- Closes the rear of a small motor's can, holds the rear shaft bearing there, and carries the brake.
- Datum: the step inside the can's mouth. The mouth is 26 mm in bore and 3 mm deep; the can is 25 mm in bore below it. The stator ends 0.5 mm short of the step.
- Bearing MR95, 5 × 9 × 3 mm, on the shaft; it slides in when the can is closed.
- The 5 mm shaft runs on through the brake.
- Brake: 26 mm across, 30 g, centred by a 12.04 mm bore in its face; three 2.4 mm holes on an 11 mm radius. It holds 0.06 N m.
- Rotor and stator need a common axis.
- Indoor use, up to about 4,900 rpm.
- Two in each robot arm, 60 a year.

The shield has to line up three things: can, bearing and brake. A turned piece of 6061 gets all three diameters in one chucking.

The disc is 3 mm thick, as deep as the mouth and as wide as the bearing. Its 26.04 mm rim is a 0.04 mm press fit, which holds it without screws in a can wall too thin for them.

The bearing's bore is 9.015 mm, so the bearing slides in as the shield is pressed home. A lip with a 7.8 mm hole stops the outer ring and leaves 1.4 mm round the shaft.

The same lip forms the brake's pilot outside, 12 mm across and 1.5 mm high. Three M2 threads go right through the disc. The brake's 0.06 N m puts only 0.06/0.011/3 = 1.8 N on each screw, so 3 mm of thread in aluminium is plenty.

The part in build123d (millimetres):

```python
"""Motor shield 25."""

import math
from collections import defaultdict, namedtuple
from types import SimpleNamespace as Sizes
from build123d import *

EDGE = 0.4
SLIP = 0.04  # on the can's bore, for the stator
PRESS = 0.02  # the shield's rim is twice this over the can's mouth
SLIDE = 0.015  # on a seat that slides over a bearing or a dowel (G7)
PITCH = {2: 0.4, 2.5: 0.45, 3: 0.5, 4: 0.7, 5: 0.8, 6: 1, 20: 1.5}
GT2 = Sizes(name="2GT", pitch=2, line=0.25, back=0.76, deep=0.75, groove=0.56, corner=0.15)
MR95 = Sizes(name="MR95", d=5, D=9, B=3, grams=0.6, flange=0)
MR126 = Sizes(name="MR126", d=6, D=12, B=4, grams=2, flange=0)
MOTOR_25 = Sizes(name="25", d=25, long=15, rotor=14, bore=6, watts=50, torque=0.063, grams=(18, 7))
SMALL_ENCODER = Sizes(name="Small motor encoder", d=24, long=6, screws=(2, 9), thread=4.5)
SMALL_BRAKE_HUB = Sizes(square=8, long=4, d=5, flat=2.2)
BRAKE_26 = Sizes(d=26, long=14, bore=12, hub=SMALL_BRAKE_HUB, encoder=SMALL_ENCODER, torque=0.06, screws=(2, 11), grams=30)
Stage = namedtuple("Stage", "belt pinion wheel width idler_at idler_press idler_side", defaults=(0, 0, 0))
FOLD_28 = Sizes(d=28, long=47, stages=3, ratio=51, rated=4, grams=140, shaft=6, pilot=14, front=(2.5, 11.8), rear=(2.5, 10), bearing=MR126, leg_screw=3,
                motor=MOTOR_25, journal=MR95, brake=BRAKE_26, stage=Stage(GT2, 18, 18, 6), axle=4)
CAN = Sizes(wall=1.5, lip=1, gap=0.5, spigot=1.5, port=3.5)  # the motor's housing; port: for its lead
X = Vector(1, 0, 0)
Z = Vector(0, 0, 1)
Drilling = namedtuple("Drilling", "at along d depth tap ream sink", defaults=(0, False, 0))  # tap: length of a thread of size d; sink: across a countersink


def polar(r, degrees, centre=(0, 0)):
    return centre[0] + r * math.cos(math.radians(degrees)), centre[1] + r * math.sin(math.radians(degrees))


def heading(a, b):
    return math.degrees(math.atan2(b[1] - a[1], b[0] - a[0]))


def bolt_circle(r, count, start=None, centre=(0, 0)):
    return [polar(r, (180 / count if start is None else start) + 360 * k / count, centre) for k in range(count)]


def around(wheels):
    """The face inside a string laid anticlockwise round circles (x, y, r); a negative radius presses in from outside."""
    normals = [heading(a, b) - math.degrees(math.acos((a[2] - b[2]) / math.dist(a[:2], b[:2]))) for a, b in zip(wheels, wheels[1:] + wheels[:1])]
    with BuildSketch() as sketch:
        with BuildLine():
            for k, (a, b) in enumerate(zip(wheels, wheels[1:] + wheels[:1])):
                on, off = normals[k - 1], normals[k]
                wrap = (off - on) % 360 if a[2] > 0 else -((on - off) % 360)
                if a[2]:
                    ThreePointArc(polar(a[2], on, a), polar(a[2], on + wrap / 2, a), polar(a[2], off, a))
                Line(polar(a[2], off, a), polar(b[2], off, b))
        make_face()
    return sketch.sketch


def rounded(points):
    """An anticlockwise polygon of corners (x, y) or (x, y, radius)."""
    wheels = []
    for before, here, after in zip(points[-1:] + points[:-1], points, points[1:] + points[:1]):
        turn = (heading(here, after) - heading(before, here) + 180) % 360 - 180
        r = math.copysign(here[2], turn) if len(here) > 2 else 0
        wheels.append((*polar(r / math.cos(math.radians(turn / 2)), heading(before, here) + turn / 2 + 90, here), r))
    return around(wheels)


def stepped(steps, inside=False):
    """(r, z) along a turned face given as z, d, z, d, ... z, with its sharp edges broken."""
    zs, rs, way = steps[::2], [d / 2 for d in steps[1::2]], -1 if inside else 1
    points = []
    for k, r in enumerate(rs):
        low = k == 0 or way * (r - rs[k - 1]) > 2 * EDGE
        high = k == len(rs) - 1 or way * (r - rs[k + 1]) > 2 * EDGE
        points += [(r - way * EDGE, zs[k]), (r, zs[k] + EDGE)] if low else [(r, zs[k])]
        points += [(r, zs[k + 1] - EDGE), (r - way * EDGE, zs[k + 1])] if high else [(r, zs[k + 1])]
    return points


def spun(points, mode=Mode.ADD):
    revolve(Plane.XZ * rounded(points), Axis.Z, mode=mode)


def turned(outside, inside=None):
    """Revolves a stepped outside and bore about z."""
    spun(stepped(outside) + (stepped(inside, True)[::-1] if inside else [(0, outside[-1]), (0, outside[0])]))


def core_size(d):
    return round(d - PITCH[d], 2)


def tapped(spots, z, along, size, length):
    return [thread(Vector(*p, z), along, size, length) for p in spots]


def thread(at, along, size, length):
    return Drilling(Vector(at), along, size, length + 3 * PITCH[size], length)


def drill(holes):
    """Cuts drilled holes with their points, and threads at their major diameter."""
    kinds = defaultdict(list)
    for h in holes:
        kinds[h.d, h.depth, h.tap, h.sink].append(Plane(h.at, z_dir=h.along).location)
    for (d, depth, tap, sink), places in kinds.items():
        r = (core_size(d) if tap else d) / 2
        mouth = [(sink / 2, 0), (d / 2, (sink - d) / 2)] if sink else [(d / 2, 0)]
        with BuildPart(mode=Mode.PRIVATE) as tool:
            spun([(0, 0), *mouth, *([(d / 2, tap), (r, tap)] if tap else []), (r, depth), (0, depth + 0.6 * r)])
        with Locations(*places):
            add(tool.part, mode=Mode.SUBTRACT)


def lathe_piece(profile, holes=()):
    with BuildPart() as piece:
        turned(*profile)
        drill(holes)
    return piece.part


def brake_screws(brake, at=(0, 0)):
    return bolt_circle(brake.screws[1], 3, 90, at)


def can_sizes(fold):
    """A small motor's can, and the shield that is pressed into its mouth and carries the brake. z = 0 on the can's front face, and z runs toward the brake; the step in the can's mouth lies at z = 20."""
    m, b, d = fold.motor, fold.journal, fold.motor.d + 2 * CAN.wall
    floor = CAN.lip + b.B
    stator, shield = floor + CAN.gap, floor + m.long + 2 * CAN.gap
    top, mouth, port = shield + b.B, m.d + 1, shield - 5.5
    return Sizes(d=d, port=port, floor=floor, stator=stator, shield=shield, top=top,
                 can=([0, d, top], [0, b.D - 1.2, CAN.lip - 0.1, b.D + SLIDE, floor, m.d - 1, stator, m.d + SLIP, shield, mouth, top]),
                 can_holes=tapped(bolt_circle(fold.rear[1], 2, 90), 0, Z, fold.rear[0], floor + 1) + [Drilling(Vector(d / 2, 0, port), -X, CAN.port, 2 * CAN.wall)],
                 lid=([shield, mouth + 2 * PRESS, top, fold.brake.bore, top + CAN.spigot], [shield, b.D + SLIDE, top, b.D - 1.2, top + CAN.spigot]),
                 lid_holes=tapped(brake_screws(fold.brake), top, -Z, fold.brake.screws[0], b.B + 1))


fold = FOLD_28

result = lathe_piece(can_sizes(fold).lid, can_sizes(fold).lid_holes)
```
